A 21 kg target aircraft lands on grass with its engine stopped and slides out. Design the sprung main landing gear, both sides together; 120 a year.

Datum: x from the middle, y aft from the firewall, z from the ground with the aircraft level, mm.
- It bolts up against a flat seat at z = 147 with four M6 screws at x = ±36, y = 461 and 483. The seat ends at x = ±48.
- An eye bolt's ring just ahead of it reaches back to y = 445 at z = 141, and to y = 450 at z = 129.
- The body's opening runs from y = 358 to 506.
- The balance point lies between y = 439 and 455; the feet must touch ahead of it.
- Feet at least 480 apart, and no more than 620 over all.
- Load: 420 N upward on each foot at a sink of 1.5 m/s.
- Wet grass, grit and sun.

With no wheels to carry, one bent strip can be seat, spring and both feet. I choose aluminium 7075-T6, 6 mm thick, for its high strength at low weight.

The worst bending is at the seat's edge. The foot touches 263 mm out, so the lever is 215 mm: 420 N × 215 mm / (50 × 6² / 6 mm³) = 301 MPa, well below the alloy's yield of about 500 MPa. The strip is 50 mm wide there and tapers to 32 mm at the foot, where the moment is small.

At 420 N each foot rises about 32 mm, so the two sides store 420 N × 0.032 m = 13.4 J. The landing brings 21 kg × (1.5 m/s)² / 2 = 23.6 J. If ground and airframe take up none of the rest, the load on each foot reaches 420 N × √(23.6 / 13.4) = 557 N and the stress 399 MPa. That is still below yield, but with only a quarter in hand.

The shanks slope at 43 degrees and sweep forward, which puts the feet at y = 380 to 412. Each ankle curves from the shank to level and ends in a 12 mm flat with rounded corners.

A water jet cuts the blank, because a laser can leave fine cracks in this alloy's edges. The four bends are pressed to an inside radius of 50 mm, over 8 thicknesses, so this hard temper doesn't crack. Edges are brushed before bending. The metal is left bare, so it should be looked over for corrosion.

CAD program (OpenSCAD, mm):

```openscad
// Leg. One spring strip, swept forward so that the feet stand ahead of the balance point.

$fn = 96;
eps = 0.01;

LEG_PLATE_Z = 153;
LEG_T = 6;
LEG_R = 50;
LEG_SLOPE = 43;  // 7075-T6 bends cold at 8 thicknesses
LEG_Z = LEG_PLATE_Z - LEG_T;  // the leg's top, against the seat
LEG_TOP = 70;  // half the flat middle
LEG_FOOT = 12;  // the flat of a foot
LEG_FOOT_R = 8;  // its corners
LEG_TOP_Y = [447, 497];
LEG_FOOT_Y = [380, 412];
LEG_BOLTS = [for (x = [36, -36], y = [461, 483]) [x, y]];
LEG_BOLT_HOLE = 6.6;
ARC_STEPS = $fn / 4;  // facets in each bend and foot corner

// Of the straight between a spring strip's knee and its ankle.
function shank_length(top, slope) =
    (top - LEG_T - 2 * (LEG_R + LEG_T / 2) * (1 - cos(slope))) / sin(slope);

// Square to the strip where it falls by an angle, as [x, z].
function out(angle) = [sin(angle), cos(angle)];

// Cross-sections from x = start on: knee, tapering shank, ankle and toe.
// Each is [lower [x, z], upper [x, z], [y from, y to]].
function spring_strip(start, top, slope, root_y, foot_y, toe) =
    let (
        reach = LEG_R + LEG_T,
        down = [cos(slope), -sin(slope)],
        knee = [start, top - reach],
        ankle = knee + out(slope) * (reach + LEG_R) + down * shank_length(top, slope),
        sole = ankle - [0, reach]
    )
    concat(
        [for (i = [0 : ARC_STEPS])
            let (o = out(slope * i / ARC_STEPS))
            [knee + o * LEG_R, knee + o * reach, root_y]],
        [for (i = [0 : ARC_STEPS])
            let (o = out(slope * (1 - i / ARC_STEPS)))
            [ankle - o * reach, ankle - o * LEG_R, foot_y]],
        [for (i = [0 : ARC_STEPS])
            let (
                a = 90 * i / ARC_STEPS,
                p = sole + [toe - LEG_FOOT_R * (1 - sin(a)), 0],
                inset = LEG_FOOT_R * (1 - cos(a))
            )
            [p, p + [0, LEG_T], foot_y + [inset, -inset]]]
    );

function mirrored(sections) =
    [for (i = [len(sections) - 1 : -1 : 0])
        let (s = sections[i])
        [[-s[0][0], s[0][1]], [-s[1][0], s[1][1]], s[2]]];

// Two triangles for a face with four corners.
function halves(q) = [[q[0], q[1], q[2]], [q[0], q[2], q[3]]];

// A solid skin over a row of cross-sections.
module strip(sections) {
    last = len(sections) - 1;
    polyhedron(
        points = [for (s = sections) each [
            [s[0][0], s[2][0], s[0][1]],
            [s[1][0], s[2][0], s[1][1]],
            [s[1][0], s[2][1], s[1][1]],
            [s[0][0], s[2][1], s[0][1]]
        ]],
        faces = concat(
            halves([0, 3, 2, 1]),
            [for (i = [0 : last - 1], k = [0 : 3])
                let (n = (k + 1) % 4)
                each halves([4 * i + k, 4 * i + n, 4 * (i + 1) + n, 4 * (i + 1) + k])],
            halves([for (k = [0 : 3]) 4 * last + k])
        ),
        convexity = 6
    );
}

module leg() {
    half = spring_strip(LEG_TOP, LEG_Z, LEG_SLOPE, LEG_TOP_Y, LEG_FOOT_Y, LEG_FOOT);
    difference() {
        strip(concat(mirrored(half), half));
        for (p = LEG_BOLTS)
            translate([p[0], p[1], LEG_Z - LEG_T - eps])
                cylinder(d = LEG_BOLT_HOLE, h = LEG_T + 2 * eps);
    }
}

leg();
```
